- Half of the frame of one roller row in a 100 mm omni wheel. A separate cover closes the row from the other side.
- Datum: wheel axis and the plane of the roller pins.
- Nine rollers, 19 mm across, on bushes 19.6 long, turn on loose pins 3 × 26 mm. The pins lie along tangents 40.5 mm from the axis, every 40°.
- The cover meets the plate at the pin plane and has a centring recess 33.3 wide and 2.3 deep.
- The wheel's mid-plane is 10 mm behind. There a second copy lies back to back, turned so that its rollers stand half a pitch off.
- M4 screws pass both copies on a 47.5 mm circle.
- The tread is at 50 mm radius; only rollers may touch the floor.
- Load: 30 N on one roller.
- Sixteen a year.

Nine roller openings with half-round pin grooves would need a costly mould. For sixteen a year I print the plate in PA12 powder, which needs no supports.

The pins lie in grooves of 3.2 mm and are trapped when the cover closes. Each end rests on 2.9 mm of spoke, so 30 N presses with 15 / (3 × 2.9) = 1.7 MPa. The spokes stop at 48 mm radius, 2 mm inside the tread.

A boss reaches back 10 mm to the mid-plane. It sets the rows 20 mm apart, so the 19 mm rollers can't touch.

Twelve holes on the bolt circle let the second copy turn by 60°. That is two holes, but one and a half roller pitches, which gives the half-pitch stagger. Three 3 mm pegs and three 3.3 mm holes on the back allow only that stagger.

A 33 mm pilot, 2 mm high, centres the cover. The middle is open, with a 28 mm bore.

The part in CadQuery (millimetres):

```python
"""Wheel plate."""

import math
import cadquery as cq

CLEAR_M4 = 4.5
EDGE = 0.5  # broken edges and lead-ins
WHEEL_D = 100
ROW = 10  # from the mid-plane to a row
ROLLERS = 9
ROLLER_D = 19
ROLLER_RING = (WHEEL_D - ROLLER_D) / 2
ROLLER_ROOM, ROLLER_PLAY = 0.9, 0.3
BUSH_L = 19.6
PIN_D, PIN_L, PIN_PLAY = 3, 26, 0.2
SPOKE_R, SPOKE_HALF = 48, 5.5
WEB_R, WEB_HALF = 37, 8
LAND_R, LAND_H = 29, 0.5  # raised land round the bolt circle
WHEEL_BORE = 28
BOLT_R, BOLT_HOLES = 23.75, 12  # the 47.5 mm circle of 100 mm omni wheels
PILOT_D, PILOT_H, PRINT_PLAY = 33, 2, 0.3
PEG_D, PEG_H, PEG_R, PEG_ANGLE = 3, 2, 18.5, 15
STAGGER = 60  # turns the second copy by two bolt holes, which are one and a half roller pitches


def barrel(d, length):
    """A roller, whose crown follows the wheel's rim."""
    end_r = math.sqrt((ROLLER_RING + d / 2) ** 2 - (length / 2) ** 2) - ROLLER_RING
    return (
        cq.Workplane("XZ")
        .moveTo(end_r, -length / 2)
        .lineTo(0, -length / 2)
        .lineTo(0, length / 2)
        .lineTo(end_r, length / 2)
        .threePointArc((d / 2, 0), (end_r, -length / 2))
        .close()
        .revolve(360, (0, 0, 0), (0, 1, 0))
    )


def roller_pocket():
    pin = cq.Workplane("XY").cylinder(PIN_L + 2 * ROLLER_PLAY, (PIN_D + PIN_PLAY) / 2)
    return barrel(ROLLER_D + 2 * ROLLER_ROOM, BUSH_L + 2 * ROLLER_PLAY).union(pin)


def spoked_half(side):
    """Half of a row, on one side of the plane of the roller pins."""
    half = (
        cq.Workplane("XZ")
        .polyline([
            (0, 0),
            (SPOKE_R, 0),
            (SPOKE_R, side * SPOKE_HALF),
            (WEB_R, side * (WEB_HALF - LAND_H)),
            (LAND_R, side * (WEB_HALF - LAND_H)),
            (LAND_R, side * WEB_HALF),
            (0, side * WEB_HALF),
        ])
        .close()
        .revolve(360, (0, 0, 0), (0, 1, 0))
    )
    pocket = roller_pocket().rotate((0, 0, 0), (1, 0, 0), 90).translate((ROLLER_RING, 0, 0))
    for k in range(ROLLERS):
        half = half.cut(pocket.rotate((0, 0, 0), (0, 0, 1), (k + 0.5) * 360 / ROLLERS))
    return half


# boss that keeps the rows apart
boss = cq.Workplane("XY").circle(LAND_R).extrude(-ROW)
pilot = cq.Workplane("XY").circle(PILOT_D / 2).extrude(PILOT_H)

# pegs and holes stagger two plates that lie back to back
back = cq.Workplane("XY", origin=(0, 0, -ROW))
pegs = back.polarArray(PEG_R, PEG_ANGLE, 360, 3).circle(PEG_D / 2).extrude(-PEG_H)
peg_holes = (
    cq.Workplane("XY", origin=(0, 0, -ROW))
    .polarArray(PEG_R, STAGGER - PEG_ANGLE, 360, 3)
    .circle((PEG_D + PRINT_PLAY) / 2)
    .extrude(PEG_H + EDGE)
)

plate = (
    spoked_half(-1)
    .union(boss)
    .union(pilot)
    .faces(">Z")
    .edges()
    .chamfer(EDGE)
    .union(pegs)
    .cut(peg_holes)
    .faces("<Z")
    .edges()
    .chamfer(EDGE)
    .faces(">Z")
    .workplane(origin=(0, 0, 0))
    .hole(WHEEL_BORE)
    .polarArray(BOLT_R, 0, 360, BOLT_HOLES)
    .hole(CLEAR_M4)
)

result = plate
```
